One supply tube feeds both heads of a two-piston pump, and this piece splits the flow. Datum: the point where the three bores meet, with z toward the supply tube.

- Supply: flat-bottomed 5/16-24 UNF port for 1/8 inch tube, opening along z.
- Two stiff polypropylene arms, 4 mm outside and 2 mm bore, leave along (±0.988, 0.140, 0.065). They are fused in and start 3 mm from the datum.
- Flow 25 mL/min of water-based buffer, 1 M sodium hydroxide or 20 % ethanol, at suction pressure.
- The joint must hold air out, and the piece hangs on its two arms.
- 2,400 a year.

The arms are polypropylene and have to be fused in, so this piece must be polypropylene too. It stands the caustic and the ethanol. At 2,400 a year I turn it from bar and drill the slanted holes in a jig; a mould would need three cores that pull in different directions.

The body is a plain cylinder, 13 mm across and 18 mm long, so it adds little weight to the arms. That leaves 2.5 mm of wall round the supply thread. The port's mouth is 13 mm from the datum and its flat floor at 5 mm, which keeps nearly 3 mm of plastic between it and the arm sockets.

Each socket is 4 mm wide and 3.5 mm deep, enough for a fused ring round the arm. A 2 mm hole, as wide as the arm's bore, continues from it into the 2.5 mm middle bore.

The model, in build123d:

```python
"""Inlet tee."""

import math
from build123d import *

SMALL_PORT = dict(tap=4.83, pitch=0.794, d=4, depth=5.8, tap_depth=4.6, coned=True)  # 10-32 UNF coned port for 1/16 inch tube
CONE, PILOT_D, PILOT_L = 40, 1.65, 0.8  # the cone closes the ferrule, and the pilot's end stops the tube
CONE_L = (SMALL_PORT["d"] - PILOT_D) / 2 / math.tan(math.radians(CONE / 2))
TUBE_STOP = SMALL_PORT["depth"] + CONE_L + PILOT_L
LARGE_PORT = dict(tap=7.94, pitch=1.058, d=6.9, depth=8, tap_depth=6.4, flat=True)  # 5/16-24 UNF flat-bottom port for 1/8 inch tube
HEAD_X = 32
ARM_Y = -47
TEE_Y = -52
TEE_TILT = 25
X, Y, Z = Vector(1, 0, 0), Vector(0, 1, 0), Vector(0, 0, 1)
CUT = Mode.SUBTRACT


def spot(at=(0, 0, 0), z=Z, x=None):
    """A place, with its z axis and, where it matters, its x axis."""
    z = Vector(z).normalized()
    x = Vector(x) if x is not None else X if abs(z.X) < 0.9 else Y
    return Location(Plane(Vector(at), x - z * x.dot(z), z))


def hole(at, along, d, depth, **more):
    """A drilled hole: its mouth, its way, and the depth of its full diameter."""
    return dict(at=Vector(at), along=Vector(along).normalized(), d=d, depth=depth, **more)


def drill(holes):
    """Cuts holes into the piece that is being built."""
    tools = []
    for h in holes:
        r, lead = h["d"] / 2, h.get("lead", 1)
        steps = [(r, -lead)]
        if "tap" in h:
            steps = [(h["tap"] / 2, -lead), (h["tap"] / 2, h["tap_depth"]), (r, h["tap_depth"])]
        if "taper" in h:
            steps = [(h["taper"] / 2, -lead), (h["taper"] / 2, 0)]
        if "countersink" in h:
            steps = [(h["countersink"] / 2, -lead), (h["countersink"] / 2, 0), (r, h["countersink"] / 2 - r)]
        floor = [(0, h["depth"] + (0 if h.get("flat") else 0.6 * r))]
        if h.get("coned"):
            floor = [(PILOT_D / 2, h["depth"] + CONE_L), (PILOT_D / 2, TUBE_STOP), (0, TUBE_STOP + 0.3 * PILOT_D)]
        outline = [(0, -lead), *steps, (r, h["depth"]), *floor]
        tool = Solid.revolve(Face(Wire.make_polygon([(u, 0, v) for u, v in outline])), 360, Axis.Z)
        tools.append(spot(h["at"], h["along"]) * Rot(0, 0, 17) * tool)
    if tools:
        add(tools, mode=CUT, clean=False)


def turn(profile, mode=Mode.ADD):
    """Revolves a profile of (radius, z) about Z."""
    revolve(Face(Wire.make_polygon([(r, 0, z) for r, z in profile])), Axis.Z, mode=mode)


ARM_WAY = Vector(HEAD_X, TEE_Y - ARM_Y, 0).normalized()  # along the left arm toward the tee, before the tilt
ARM_D = 4
ARM_BORE = 2
TEE_D = 13
TEE_MOUTH = 13
TEE_PROFILE = [(0, -5), (TEE_D / 2 - 1, -5), (TEE_D / 2, -4), (TEE_D / 2, TEE_MOUTH), (0, TEE_MOUTH)]
TEE_WAYS = [Vector(side * ARM_WAY.X, -ARM_WAY.Y, 0).rotate(Axis.X, TEE_TILT) for side in (-1, 1)]
TEE_HOLES = [hole((0, 0, TEE_MOUTH), -Z, **LARGE_PORT), hole((0, 0, TEE_MOUTH), -Z, 2.5, TEE_MOUTH + 0.6),
             *[h for way in TEE_WAYS for h in (hole(way * TEE_D / 2, -way, ARM_D, 3.5), hole(way * TEE_D / 2, -way, ARM_BORE, 6))]]
profile = TEE_PROFILE
holes = TEE_HOLES

with BuildPart() as part:
    turn(profile)
    drill(holes)

result = part.part
```
